A driverless factory robot rolls on four swivel casters. Crosswise members, two at each end, carry the caster loads into its chassis plate.

- The plate is 6 mm thick. Its underside lies 40 mm above the top of the caster pads; the member fills that height and is joined to both.
- Caster centres are 300 mm either side of the robot's middle. Each pad is 120 mm wide fore and aft and reaches from 232 to 368 mm from the middle. It bridges two members whose centres are 100 mm apart.
- Lengthwise members meet the inner one of each pair 200 mm either side of the middle.
- Load: 3 kN per caster. Its wheels touch the floor 35 mm off the caster's centre, in any direction.
- Dry, dusty factory floor; the chassis is coated after joining.
- 400 a year.

The 40 mm between pad and plate sets the height, so standard 40 x 40 mm square tube in S235 fits without machining. It is sawn to length and welded in.

With the wheels 35 mm toward one tube, that tube takes 85% of the load, or 2.55 kN. The outer tubes meet no lengthwise one, so I take the lever to the robot's middle: 300 mm, or 765 Nm. A tube with a 2 mm wall, together with a 100 mm strip of the plate welded to it, has a section modulus of about 5 cm³. That gives 153 MPa, two thirds of yield, so a thicker wall would only add mass.

At 660 mm the tube runs 30 mm past each caster's centre. The pad overlaps it by 30 of its 40 mm width, which leaves room for a weld along the pad's edge. The ends stay open, so the tube needs no vent hole for welding or coating.

The part in FreeCAD (millimetres):

```python
"""Cross tube."""

import FreeCAD as App
import Part
from FreeCAD import Vector

TUBE = 40
TUBE_R = 4
THIN_WALL = 2
CROSS_L = 660


def slab(length, w, r):
    box = Part.makeBox(length, w, w, Vector(-length / 2, -w / 2, -w / 2))
    long_edges = [e for e in box.Edges if e.BoundBox.XLength > length / 2]
    return box.makeFillet(r, long_edges)


def square_tube(length, wall):
    outside = slab(length, TUBE, TUBE_R)
    inside = slab(length, TUBE - 2 * wall, TUBE_R - wall)
    return outside.cut(inside)


result = square_tube(CROSS_L, THIN_WALL)
Part.show(result)
```
